- Twelve M12 cap screws clamp a robot's aluminium lower arm to its shoulder reducer. This part lies under their heads and keeps them from sinking into the arm.
- Datum: shoulder axis. Screws on a 124 mm circle, evenly spaced; heads 18 mm across.
- Arm: flat machined seat, 154 mm across, with 13.5 mm screw holes. The cast aluminium yields at about 200 MPa.
- Keep the middle 30 mm free for a grease plug.
- About 50 kN preload in each screw; the joint passes up to 2,450 N m, reversing.
- Screws are 45 mm long and must reach at least 16 mm into the reducer, through 22 mm of arm.
- 1,500 a year, indoors.

Bare heads would press on π/4 × (18² - 13.5²) = 111 mm² each: 450 MPa, over twice what the aluminium bears. One ring under all twelve heads spreads the force and cannot be left out at a single screw.

At 6 mm thick, the pressure spreads to about the ring's full 28 mm width, some 470 mm² a screw, and falls to about 105 MPa. The screws still enter the reducer by 45 - 22 - 6 = 17 mm.

The head itself presses on the ring with about 410 MPa, which would dent mild steel. Hence wear steel of 450 HB, laser-cut as bought, with no later hardening to warp it. Tumbling takes off the burrs, so that it lies flat, and it is blackened.

The ring is 152 mm outside, 1 mm inside the seat's edge, and 96 mm inside. Its 13 mm holes leave 0.5 mm round each screw.

The model, in build123d:

```python
"""L pressure ring."""

from collections import namedtuple
from build123d import *

Reducer = namedtuple("Reducer", "outside body case_circle case_screw carrier out_circle out_screw seat rim face")
BIG_REDUCER = Reducer(221, 186, 204, 10, 160, 124, 12, 50, 74, 106)
PRESSURE_RING_T = 6


def pressure_ring_d(size):
    return size.out_circle - 2 * size.out_screw - 4, size.out_circle + 2 * size.out_screw + 4


size = BIG_REDUCER

bore, outside = pressure_ring_d(size)
with BuildPart() as part:
    with BuildSketch():
        Circle(outside / 2)
        Circle(bore / 2, mode=Mode.SUBTRACT)
        with PolarLocations(size.out_circle / 2, 12):
            Circle(size.out_screw / 2 + 0.5, mode=Mode.SUBTRACT)
    extrude(amount=PRESSURE_RING_T)

result = part.part
```
